- Frame of a hole-punching unit: keeps die post and sliding guide in line. 1,000 a year.
- Heights run from the template face, distances from the punch axis.
- Die post: shoulder at 34.9 mm presses 44 kN on 355 mm²; spigot 19.03 mm, 16 long; reaches 15.9 back.
- Guide: 19.02 mm, sliding. Its return spring stands at 135.
- Guide stop: 21.9 mm washer, underside at 127, 19.05 behind, 1/4-20 screw.
- Front pin: 9.505 mm, 6.35 stem, washer seat at 11.
- Rear pin: 9.565 mm, pressed 12.7 deep, 38.1 behind.
- Bolt: 1/2 in, 60 to 180 behind, turned from above.
- Sheet: enters 203 deep between 88.9 and 102. Its flange hangs 15 in front.
- Later keys: 6.35 mm round, from the front at 39.7 and 108.5, 8-32 side screws.
- Room: 33 wide, 300 back, 154 high; 3.6 kg.

The shape is a deep C with long slots and sunk sides, so it is sand cast in ductile iron. Plate would need all of that milled out to meet the mass.

The body is 25.4 mm wide. The 19.05 mm bores leave 3.2 mm beside them, and the 22.2 mm recess for the stop leaves 1.6 mm, too little for a brittle iron. Both bores are reamed in one clamping, because their line is what the frame is for. The post's seat carries 44,000 / 355 = 124 MPa.

The throat is 205 mm deep, with a vee-shaped back. A 14.3 mm slot from 47.6 to 193.7 mm behind the axis covers every bolt position, and the same slot in the upper arm lets the key down.

Panels sunk 1.5 mm in the arms and 3.5 mm in the back save weight and leave about 4 mm beside the slots. The pattern has 2° of draft from the middle plane and 2.5 mm of stock on base, toe, seat, bolt pad and nose top.

The part in build123d (millimetres):

```python
"""Holder."""

from math import radians, tan
from build123d import *

IN = 25.4
UP, DOWN = (Align.CENTER, Align.CENTER, Align.MIN), (Align.CENTER, Align.CENTER, Align.MAX)
EDGE, POINT = 0.5, 118  # chamfer of the guide bore's mouth; angle of a drill's point
SCREW_D = 1 / 4 * IN
SCREW_CORE = 5.1
SCREW_CLEAR = 6.7
KEY_SET_D = 0.164 * IN
WIDTH, HEIGHT, BACK_X, BACK_R = IN, 150, -273, 38
THROAT_X, THROAT_SIDE, THROAT_R, THROAT_LOW, THROAT_HIGH = -205, -212, 6, 42.5, 4.125 * IN  # its back is a vee
PAD_Z, PAD_END = 1.75 * IN, -197.5
TOE_X, SEAT_Z, STEP_X = 15 / 32 * IN, 1.375 * IN, -16.5
NOSE_X, NOSE_LOW, NOSE_TOP, NOSE_END, NOSE_R = 20.5, 103, 135, -51, 4
BROW_X, BROW_CHAMFER = -35, 7.5
STOCK, DRAFT, CAST_R, CORNER_R = 2.5, 2, 1.5, 3
RIM, PANEL_ARM, PANEL_BACK, PANEL_RAMP, PANEL_R = 7.5, 1.5, 3.5, 7, 4.5
PANEL_UPPER, PANEL_LOWER = (-30, -53), (-28, -42)  # x of the foot and the top of each panel's slanted end
SLOT_W, SLOT_L, SLOT_X = 9 / 16 * IN, 5.75 * IN, -1.875 * IN  # for a 1/2-13 hold-down bolt
BORE = 3 / 4 * IN  # guide and the die post's spigot
SOCKET_DEPTH = 17.5
RECESS_X, RECESS_D, RECESS_DEPTH = -3 / 4 * IN, 7 / 8 * IN, 8
RECESS_TAP = 13
KEY_D, UPPER_KEY_Z, LOWER_KEY_Z, LOWER_SET_X = 6.4, 108.5, 39.7, -23.5  # seats of the keys for shaped tooling
KEY_END = -32
PILOT_D, PILOT_PITCH, REAR_OUT = 3 / 8 * IN, 1.5 * IN, 1 / 2 * IN
REAR_L = IN
PILOT_OUT = 5
PILOT_L = 14
WASHER_T = 2
PILOT_SEAT = PILOT_L - PILOT_OUT + WASHER_T
DIE_Z = 3.5 * IN
RECESS_Z = NOSE_TOP - RECESS_DEPTH


def cone(d, angle=POINT):
    """Length of a point of that diameter and included angle."""
    return d / 2 / tan(radians(angle / 2))


def drilled(d, depth):
    """A blind hole with its drill point, from z = 0 downward."""
    with BuildPart(mode=Mode.PRIVATE) as hole:
        with BuildSketch(Plane.XZ):
            Polygon((0, 0), (0, -depth - cone(d)), (d / 2, -depth), (d / 2, 0), align=None)
        revolve(axis=Axis.Z)
    return hole.part


def lead_in(d):
    """The chamfer at the mouth of a bore, from z = 0 downward."""
    with BuildPart(mode=Mode.PRIVATE) as mouth:
        Cone(d / 2 - EDGE, d / 2 + EDGE, 2 * EDGE, align=DOWN)
    return mouth.part


def rounded_outline(corners):
    """A face through corners (x, y, radius)."""
    with BuildSketch(mode=Mode.PRIVATE) as outline:
        Polygon(*[c[:2] for c in corners], align=None)
        for x, y, radius in corners:
            fillet(outline.vertices().sort_by_distance((x, y, 0))[0], radius)
    return outline.sketch


def sunk_panel():
    """The sunk panel of one side: shallow along the slots, deeper in the back."""
    top, back, inner = HEIGHT - RIM, BACK_X + RIM, THROAT_SIDE - RIM
    outline = rounded_outline([
        (PANEL_LOWER[0], RIM, PANEL_R), (PANEL_LOWER[1], THROAT_LOW - RIM, PANEL_R),
        (inner, THROAT_LOW - RIM, THROAT_R + RIM), (inner, THROAT_HIGH + RIM, THROAT_R + RIM),
        (PANEL_UPPER[0], THROAT_HIGH + RIM, PANEL_R), (PANEL_UPPER[1], top, PANEL_R),
        (back, top, BACK_R - RIM), (back, RIM, BACK_R - RIM)])
    with BuildPart(mode=Mode.PRIVATE) as panel:
        with BuildSketch(Plane.XZ.offset(WIDTH / 2)):
            add(outline)
        extrude(amount=-PANEL_BACK, taper=45)
        with BuildSketch():
            Polygon((0, 0), (inner - PANEL_RAMP, 0), (inner - PANEL_RAMP, PANEL_BACK - WIDTH / 2),
                    (inner, PANEL_ARM - WIDTH / 2), (0, PANEL_ARM - WIDTH / 2), align=None)
        extrude(amount=HEIGHT, dir=(0, 0, 1), mode=Mode.SUBTRACT)
    return panel.part


def casting_outline(throat):
    toe, step, pad, nose, brow = TOE_X + STOCK, STEP_X + STOCK, PAD_Z + STOCK, NOSE_TOP + STOCK, BROW_X - BROW_CHAMFER
    return rounded_outline([
        (toe, -STOCK, CORNER_R), (toe, SEAT_Z + STOCK, CORNER_R), (step, SEAT_Z + STOCK, CORNER_R), (step, pad, CORNER_R),
        (PAD_END + pad - THROAT_LOW, pad, CORNER_R), (PAD_END, THROAT_LOW, CORNER_R),
        (throat, THROAT_LOW, THROAT_R), (throat, THROAT_HIGH, THROAT_R),
        (NOSE_END, THROAT_HIGH, CORNER_R), (NOSE_END + 2 * STOCK, NOSE_LOW, CORNER_R),
        (NOSE_X, NOSE_LOW, CORNER_R), (NOSE_X, nose, CORNER_R),
        (brow + HEIGHT - nose, nose, CORNER_R), (brow, HEIGHT, CORNER_R),
        (BACK_X, HEIGHT, BACK_R), (BACK_X, -STOCK, BACK_R)])


def make_casting():
    """The holder as its pattern forms it: drafted from the middle plane, with stock on the faces to be milled."""
    panel = sunk_panel()
    with BuildPart() as casting:
        with BuildSketch(Plane.XZ):
            add(casting_outline(THROAT_X))
        with BuildSketch(Plane.XZ.offset(WIDTH / 2)):
            add(casting_outline(THROAT_SIDE))
            offset(amount=-WIDTH / 2 * tan(radians(DRAFT)))
        loft(ruled=True)
        fillet(casting.faces().sort_by(Axis.Y)[0].edges(), CAST_R)
        with BuildSketch(Plane.XY.offset(DIE_Z)):  # the nose's upright edge is rounder than the others
            with Locations((NOSE_X - NOSE_R, NOSE_R - WIDTH / 2)):
                Rectangle(2 * NOSE_R, 2 * NOSE_R, align=(Align.MIN, Align.MAX))
                Circle(NOSE_R, mode=Mode.SUBTRACT)
        extrude(amount=HEIGHT, mode=Mode.SUBTRACT)
        add(panel, mode=Mode.SUBTRACT)
        mirror(about=Plane.XZ)
    return casting.part


def bolt_slot(z0, z1):
    with BuildPart(mode=Mode.PRIVATE) as slot:
        with BuildSketch(Plane.XY.offset(z0)):
            with Locations((SLOT_X - SLOT_L / 2, 0)):
                SlotOverall(SLOT_L, SLOT_W)
        extrude(amount=z1 - z0)
    return slot.part


casting, front = make_casting(), NOSE_X + STOCK
with BuildPart() as holder:
    add(casting)
    add(bolt_slot(-STOCK, HEIGHT), mode=Mode.SUBTRACT)
    split(bisect_by=Plane.XY)  # the base
    with BuildSketch(Plane.XZ):  # toe, die seat, bolt pad and top of the nose
        Polygon((TOE_X, 0), (front, 0), (front, PAD_Z + 2 * STOCK), (PAD_END, PAD_Z + 2 * STOCK), (PAD_END, PAD_Z),
                (STEP_X, PAD_Z), (STEP_X, SEAT_Z), (TOE_X, SEAT_Z), align=None)
        with Locations((BROW_X, NOSE_TOP)):
            Rectangle(front - BROW_X, HEIGHT - NOSE_TOP, align=Align.MIN)
    extrude(amount=WIDTH, both=True, mode=Mode.SUBTRACT)
    with Locations((0, 0, SEAT_Z - SOCKET_DEPTH)):  # guide bore and the die post's socket, in line
        Cylinder(BORE / 2, HEIGHT, align=UP, mode=Mode.SUBTRACT)
    with Locations((0, 0, NOSE_TOP)):
        add(lead_in(BORE), mode=Mode.SUBTRACT)
    with Locations((RECESS_X, 0, RECESS_Z)):
        Cylinder(RECESS_D / 2, RECESS_DEPTH, align=UP, mode=Mode.SUBTRACT)
        Cylinder(SCREW_D / 2, RECESS_TAP, align=DOWN, mode=Mode.SUBTRACT)
        Cylinder(SCREW_CORE / 2, RECESS_Z - DIE_Z, align=DOWN, mode=Mode.SUBTRACT)
    Cylinder(PILOT_D / 2, PILOT_SEAT, align=UP, mode=Mode.SUBTRACT)
    Cylinder(SCREW_CLEAR / 2, SEAT_Z, align=UP, mode=Mode.SUBTRACT)
    with Locations((-PILOT_PITCH, 0, 0)):
        Cylinder(PILOT_D / 2, REAR_L - REAR_OUT, align=UP, mode=Mode.SUBTRACT)
    with Locations(Plane.YZ.offset(front)):
        with Locations((0, UPPER_KEY_Z), (0, LOWER_KEY_Z)):
            add(drilled(KEY_D, front - KEY_END), mode=Mode.SUBTRACT)
    with BuildSketch(Plane.XZ):  # set-screw holes of the keys
        with Locations((RECESS_X, UPPER_KEY_Z), (LOWER_SET_X, LOWER_KEY_Z)):
            Circle(KEY_SET_D / 2)
    extrude(amount=-WIDTH, mode=Mode.SUBTRACT)

result = holder.part
```
